Across a robot hull, above each axle, a member ties the two side walls together and carries the ends of two equipment trays; 400 a year, inside a dry, painted hull. The walls' inner faces are 396 mm apart, and on each stands a 5 mm steel plate with a ledge 56 mm wide, from whose middle a tongue 35.6 mm wide rises 12 mm; the trays rest 20 mm above the ledges and are held by M5 screws 130 mm to either side of the hull's middle and 7 mm off the member's centre line, toward the middle of the hull. When a wheel hits a kerb, the walls press on the member's ends with about 750 N, and it has to be welded to both plates.

The member has to drop over the tongues, stand on the ledges and offer a flat top 20 mm higher. A channel with its open side down does all three. It is 40 mm wide in 2 mm sheet, so 36 mm inside: the tongue enters with 0.2 mm on each side and sets the member square before welding.

At 394 mm long it leaves 1 mm at each wall, and 4 mm of each end stands on the 5 mm ledge. S235 welds directly to the steel plates.

The section is about 150 mm², so 750 N gives some 5 MPa in plain compression. But the plates push on the lower part of the flanges, at worst 14 mm below the section's centroid. That bends the member and, with a section modulus of about 400 mm³ at the flanges' edges, adds some 26 MPa. The sum of 31 MPa is still far below the 235 MPa at which S235 yields. Stiffness and room for the weld decide the size, not strength.

Two 6.4 mm holes take M5 weld nuts, which hang inside the channel where nothing can catch on them. Laser and press brake make it with two bends.

The part in build123d (millimetres):

```python
"""Cross member, drawn upside down: its flat top lies on z = 0 and its open side faces +z. x runs from wall to wall, and -y points toward the middle of the hull."""

from build123d import *

WHEELBASE = 544
AXLE_X = WHEELBASE / 2
HALF_W = 200
SHEET = 2
MEMBER_L = 2 * (HALF_W - SHEET - 1)
MEMBER_W = 40
MEMBER_H = 20
TRAY_SCREW_X = 265
TRAY_SCREW_Y = 130
NUT_HOLE = {3: 4.2, 4: 5.4, 5: 6.4}


def drilled(d, places, depth=None):
    with Locations(*places):
        Hole(d / 2, depth)


def folded(t, hollow, web, *flanges, edge=0):
    """Sheet metal of thickness t behind the given outer faces, each flange joined to the web by a bend of inside radius t. hollow is a point inside the folds; edge breaks the cut edges."""
    def face_of(corners):
        face = Face(Wire.make_polygon(corners))
        normal = face.normal_at()
        return face, normal if normal.dot(Vector(hollow) - face.center()) > 0 else -normal

    def trimmed(face, normal, centre, axis):
        along = normal.cross(axis)
        return face.split(Plane(centre, z_dir=along if along.dot(face.center() - centre) > 0 else -along), Keep.TOP)

    def span(face, normal, centre, axis):
        ends = [(Vector(v) - centre).dot(axis) for v in face.vertices() if abs((Vector(v) - centre).dot(normal.cross(axis))) < 1e-5]
        return min(ends), max(ends)

    def panel(face, normal, folds):
        sheet = extrude(face, t, dir=normal, mode=Mode.PRIVATE).solid()
        cut = [e for e in sheet.edges() if abs((e % 0.5).dot(normal)) < 0.5 and all(abs((e @ 0.5 - centre).dot(normal.cross(axis))) > 1e-5 for *_, centre, axis in folds)]
        add(sheet.chamfer(edge, None, cut) if edge and cut else sheet)

    base, up = face_of(web)
    bends = []
    for leaf, inward in map(face_of, flanges):
        axis = up.cross(inward).normalized()
        centre = (inward.cross(axis) * (up.dot(base.center()) + 2 * t) + axis.cross(up) * (inward.dot(leaf.center()) + 2 * t)) / up.dot(inward.cross(axis))
        base = trimmed(base, up, centre, axis)
        bends.append((trimmed(leaf, inward, centre, axis), inward, centre, axis))
    panel(base, up, bends)
    for leaf, inward, centre, axis in bends:
        starts, ends = zip(span(base, up, centre, axis), span(leaf, inward, centre, axis))
        a, b = centre + axis * max(starts), centre + axis * min(ends)
        revolve(Face(Wire.make_polygon([a - up * t, b - up * t, b - up * 2 * t, a - up * 2 * t])), Axis(centre, axis), up.get_angle(inward))
        panel(leaf, inward, [(centre, axis)])


x, y = MEMBER_L / 2, MEMBER_W / 2
with BuildPart() as member:
    folded(SHEET, (0, 0, MEMBER_H), [(-x, -y, 0), (x, -y, 0), (x, y, 0), (-x, y, 0)],
           *[[(-x, j * y, 0), (x, j * y, 0), (x, j * y, MEMBER_H), (-x, j * y, MEMBER_H)] for j in (-1, 1)])
    drilled(NUT_HOLE[5], [(j * TRAY_SCREW_Y, TRAY_SCREW_X - AXLE_X) for j in (-1, 1)], 2 * SHEET)

result = member.part
```
